This piece joins a motor to an upright linear stage and holds the screw's bearing. Datum: the screw's axis and the stage's end face.

- Stage end: 68 wide, from 31 below the axis to 10 above, with M3 threads 30.5 to each side, 26 below and 3 above the axis.
- Screw: its 8 mm thread ends at the datum face; a 6 mm journal runs 40 on towards the motor.
- Bearing: double-row, 6 × 17 × 9. An M6 lock nut on the journal, 10 across flats and 7 high, holds its inner ring from the motor's side and turns with the screw.
- Coupling: 20 diameter, 30 long; clamp screws 11 either side of its middle, 6.5 off the axis. A key must reach them once assembled.
- Motor: NEMA 23, pilot 38.1 × 1.6, holes on a 47.14 square, shaft 6.35 × 21.
- Stage lid: two M3 screws, 12 to each side, 5 from the datum face, 10 above the axis.

The screw pushes 330 N towards the motor; otherwise a head of a few kilograms hangs from it. Torque is 0.65 N m. Yearly need: 200.

Bearing seat and motor pilot must share an axis, so one milled block of 6061 holds both. The seats open at opposite ends and need two set-ups; the coupling takes up what error is left.

The motor's face stands 70 mm from the stage. The coupling then grips 7 mm of motor shaft and 14 mm of journal, with a clamp screw over each. It turns in a 24 mm bore. Four 10 mm holes in the top let a key reach the clamp screws from either side.

The bearing sits in a 17 mm bore, 9 mm deep, against a shoulder with a 14 mm hole. The seat is finished with a boring tool, as a reamer's lead would leave a cone at the shoulder. The 330 N push goes into that shoulder: 330 / 73 mm² = 4.5 MPa. Two M4 screws beside the bore lap the outer ring with their heads and only hold the hanging weight.

The body is 54 mm wide, which leaves just 1.4 mm outside the motor's M4 threads. Between the bearing's bore and the threads beside it there is 1.1 mm, the thinnest wall.

CAD program (build123d, mm):

```python
"""Coupling housing, drawn with the stage lying on its back: x = 0 is the stage's end face, the motor lies toward -x, and the screw's axis runs at y = 0, z = 31. A key reaches the coupling's clamp screws through the four holes in the top."""

from build123d import *

UP = (0, 0, 1)
DOWN = (0, 0, -1)
FRONT = (1, 0, 0)
REAR = (-1, 0, 0)
BELOW = (Align.CENTER, Align.CENTER, Align.MAX)
PITCH = {2: 0.4, 2.5: 0.45, 3: 0.5, 4: 0.7, 5: 0.8, 8: 1.25}
CLEAR = {2: 2.4, 2.5: 2.9, 3: 3.4, 4: 4.5, 5: 5.5}


def grid(xs, ys, zs):
    return [(x, y, z) for x in xs for y in ys for z in zs]


def both(size, middle=0):
    return middle - size, middle + size


STAGE_W = 68
STAGE_H = 41
SCREW_Z = 31
END_T = 10
HOUSING_L, HOUSING_W, HOUSING_FOOT, HOUSING_FACE, HOUSING_FLANGE, HOUSING_BORE, KEY_HOLE = 70, 54, 14, 55, 12, 24, 10  # the stage's screw is driven through a coupling
BIG_MOTOR_PITCH = 47.14
PILOT_D = 38.1
COUPLING_X = -41
BEARING_D = 17
BEARING_W = 9
KEY_HOLES, BEARING_TAPS = grid(both(11, COUPLING_X), both(6.5), [HOUSING_FACE]), grid([0], both(8.2), [SCREW_Z - 8.2])
BIG_MOTOR_TAPS = grid([-HOUSING_L], both(BIG_MOTOR_PITCH / 2), both(BIG_MOTOR_PITCH / 2, SCREW_Z))
LID_T = 2.5
LID_HOLE = 12
PORTS = [(y, z) for y in both(30.5) for z in (5, 34)]


def on(point, axis=UP):
    return Location(Plane(point, z_dir=axis))


def moved(points, axis, by):
    return [tuple(Vector(p) + Vector(axis) * by) for p in points]


def block(xs, ys, zs, mode=Mode.ADD):
    with Locations((min(xs), min(ys), min(zs))):
        Box(abs(xs[1] - xs[0]), abs(ys[1] - ys[0]), abs(zs[1] - zs[0]), align=Align.MIN, mode=mode)


def holes(points, d, depth, face=UP):
    """Holes sunk from points on a face that looks the given way."""
    with Locations(*[on(p, face) for p in points]):
        Cylinder(d / 2, depth, align=BELOW, mode=Mode.SUBTRACT)


def tapped(points, size, depth, face=UP):
    holes(points, size, depth, face)
    holes(points, size - PITCH[size], depth + 3 * PITCH[size], face)


def lid_holes(length):
    return grid((-END_T / 2, length + END_T / 2), both(LID_HOLE), [STAGE_H + LID_T])


low, high = both(HOUSING_W / 2, SCREW_Z)
with BuildPart() as housing:
    block((-HOUSING_FOOT, 0), both(STAGE_W / 2), (0, STAGE_H))
    block((-HOUSING_L, -HOUSING_FOOT), both(HOUSING_W / 2), (low, HOUSING_FACE))
    block((-HOUSING_L, HOUSING_FLANGE - HOUSING_L), both(HOUSING_W / 2), (low, high))
    for d, depth in ((PILOT_D + 0.05, 2), (HOUSING_BORE, HOUSING_L - HOUSING_FOOT - 4), (BEARING_D - 3, HOUSING_L)):
        holes([(-HOUSING_L, 0, SCREW_Z)], d, depth, REAR)
    holes([(0, 0, SCREW_Z)], BEARING_D, BEARING_W, FRONT)
    holes(KEY_HOLES, KEY_HOLE, HOUSING_FACE - SCREW_Z)
    holes([(0, *p) for p in PORTS], CLEAR[3], HOUSING_FOOT, FRONT)
    tapped(BEARING_TAPS, 4, 9.5, FRONT)
    tapped(BIG_MOTOR_TAPS, 4, 8.1, REAR)
    tapped(moved(lid_holes(0)[:2], DOWN, LID_T), 3, 6.5)

result = housing.part
```
